Two track frames hang outside the thin side walls of a rover's hull, and this part joins them across the inside so that the walls needn't resist the overhang. The walls' inner faces are 334 mm apart. On each side an M8 screw comes through the frame, a 28 mm round spacer and the 3 mm wall, and reaches 26 mm beyond the wall's inner face on the part's axis. Each frame carries 206 N, 121 mm outside the wall's outer face. A battery stands 19 mm from the axis of one of the two positions. The hull's inside may get damp. 50 a year.

The two frames' overhanging loads bend the tie in opposite senses at its ends, so it works as a beam under a constant moment. If one tie took a whole side's load, that would be 206 × 0.121 = 25 N m.

A 28 mm round bar matches the spacer outside the wall, so the screw's clamping force runs straight through the sheet from face to face. The bending stress is 32 × 25,000 / (π × 28³) = 12 MPa, which 6061-T6 carries easily. The bar's 14 mm radius leaves 5 mm to the battery.

The shape is then only a length of bright bar, sawn to 334 mm, with an M8 thread in each end, drilled and tapped in a jig. The thread is 29 mm deep, 3 mm more than the screw reaches, so the screw clamps before it bottoms. More than three diameters of engagement suits a steel screw in aluminium.

The model, in FreeCAD:

```python
"""Cross tie. It joins the left spacer to the right one, so that the hull's walls carry the track frames in shear only."""

import FreeCAD as App
import Part
from FreeCAD import Vector

HULL_X = 170
HULL_T = 3
TIE_D = 28
PITCH = {2: 0.4, 2.5: 0.45, 3: 0.5, 4: 0.7, 5: 0.8, 6: 1, 8: 1.25, 10: 1, 12: 1.75, 16: 1.5}
X = Vector(1, 0, 0)


def bored(shape, places, *steps):
    """Cuts a round hole at each place; its section is (diameter, depth)."""
    for point, way in places:
        for d, depth in steps:
            shape = shape.cut(Part.makeCylinder(d / 2, depth, point, -way))
    return shape


def tapped(shape, places, thread, depth):
    core = thread - PITCH[thread]
    return bored(shape, places, (thread, depth), (core, depth + 2 * PITCH[thread]))


half = HULL_X - HULL_T
tie = Part.makeCylinder(TIE_D / 2, 2 * half, X * -half, X)
tie = tapped(tie, [(X * half, X), (X * -half, -X)], 8, 29)

result = tie
Part.show(result)
```
